Each digit of an air-driven glove is anchored to the glove's hand part through one flat tie. Take the rear end of the digit's first bellows as datum. Behind it, the 15 mm wide heel of the air inlet reaches back 19 mm and is stitched down through the tie to that part. Ahead of it, a fabric hood covers 21 mm and is sewn to the tie's edges, and the digit's own 15 mm strip begins at 14 mm and needs a 7 mm lap. The bellows' thrust pulls on the tie with up to 21 N, and the inlet, which thrust pushes back and suction draws forward, must not creep either way. It lies close to the skin, in sweat. The maker needs 10,000 a year.

The inlet has to stay where it is stitched, so this tie must not stretch: woven polyester tape, not knit or elastic webbing. At 0.5 mm thick and 15 mm wide its section is 7.5 mm², and 21 N gives 2.8 MPa, which is little for polyester. Thin tape also keeps the stack under the heel low and easy to sew.

The width matches the heel and the strip, so all three edges line up under the needle. The length is 19 mm under the heel plus 21 mm under the hood, 40 mm in all, and the last 7 mm are the lap for the digit's strip.

That leaves a plain rectangle with no left or right. Tape woven 15 mm wide is cut to this one length for every digit, with a hot blade that seals the ends: cut cold, they would fray into the seams.

CAD program (CadQuery, mm):

```python
"""Root strip, the tie. X runs forward from its rear end, so the rear end of the first bellows lies at x = 19.
Y runs across from one edge, and z = 0 is the underside, away from the heel."""

import cadquery as cq

HEEL_LENGTH = 19
HOOD_LENGTH = 21
STRIP_T, STRIP_WIDTH = 0.5, 15

result = cq.Workplane("XY").box(HEEL_LENGTH + HOOD_LENGTH, STRIP_WIDTH, STRIP_T, centered=False)
```
